- Catches the first wax that runs down a candle, at the top of a candle holder's column.
- Seat: the column's end has a 24 mm outside diameter, with a flat shoulder and above it a spigot of 23.2 mm diameter, 0.8 mm high. The bore is 22.4 mm and must stay clear for the candle.
- Wax that overflows must fall inside the pan, whose rim has a 63.5 mm radius and lies 87 mm below the shoulder. This must hold with the holder tilted by 15 degrees.
- Fingers reach in to pick off a stub that stands level with the spigot's top.
- The flame can burn right down to this part.
- Height above the shoulder: up to 20 mm.
- It carries no load beyond handling. It is in full view.
- Quantity: 20,000 a year.

A flame at the seat rules out soft solder, so the lip is shaped for silver brazing: brass C260 sheet with a narrow flat land round its hole, which lies on the column's shoulder. The 23.3 mm hole leaves 0.1 mm on the spigot's diameter for the braze. Sheet of 0.8 mm matches the spigot's height, so the mouth has no step to trap wax.

From the land a shallow bowl rises to a narrow flat rim, 49 mm across and 6 mm high over all. That leaves room for fingers round a stub. Tilted by 15 degrees, an overflowing drop falls about 93 mm and drifts 25 mm outward. It lands 50 mm from the axis, well inside the pan.

The bowl opens upward all the way, so one press stroke forms it. The rim is then trimmed and the hole pierced, which keeps the hole true to the spigot.

The part in FreeCAD (millimetres):

```python
"""Lip."""

import math

import FreeCAD as App
import Part
from FreeCAD import Vector

SHEET = 0.8  # thickness
SPIGOT_D, SEAM = 23.2, 0.1  # the spigot centres the lip; play on diameter for the braze
LIP_D, LIP_H = 49, 6
BOWL = [(12.4, SHEET / 2, 2), (18.5, 2.5, 15), (22.4, LIP_H - SHEET / 2, 2)]


def sheet_section(bore, corners, end):
    """Radial section of a pressing, from the edge of its centre hole through the corners to the rim."""
    points = [(bore, corners[0][1]), *[c[:2] for c in corners], end]
    angles = [math.atan2(q[1] - p[1], q[0] - p[0]) for p, q in zip(points, points[1:])]

    # middle of the sheet: x, z and direction at the ends and at the start, middle and end of each bend
    stations = [(*points[0], angles[0])]
    for (x, z, radius), a, b in zip(corners, angles, angles[1:]):
        r = math.copysign(radius, b - a)
        t = r * math.tan((b - a) / 2)
        m = (a + b) / 2
        x0, z0 = x - t * math.cos(a), z - t * math.sin(a)
        xc, zc = x0 - r * math.sin(a), z0 + r * math.cos(a)
        stations += [
            (x0, z0, a),
            (xc + r * math.sin(m), zc - r * math.cos(m), m),
            (x + t * math.cos(b), z + t * math.sin(b), b),
        ]
    stations.append((*points[-1], angles[-1]))

    lower, upper = [
        [Vector(x - d * math.sin(a), 0, z + d * math.cos(a)) for x, z, a in stations]
        for d in (-SHEET / 2, SHEET / 2)
    ]
    section = []
    for side, across in ((lower, upper[-1]), (upper[::-1], lower[0])):
        section.append(Part.LineSegment(side[0], side[1]))
        for i in range(1, len(side) - 1, 3):
            section.append(Part.Arc(side[i], side[i + 1], side[i + 2]))
            section.append(Part.LineSegment(side[i + 2], side[i + 3]))
        section.append(Part.LineSegment(side[-1], across))
    return Part.Face(Part.Wire([curve.toShape() for curve in section]))


lip = sheet_section((SPIGOT_D + SEAM) / 2, BOWL, (LIP_D / 2, BOWL[-1][1])).revolve(
    Vector(0, 0, 0), Vector(0, 0, 1), 360
)

result = lip
Part.show(result)
```
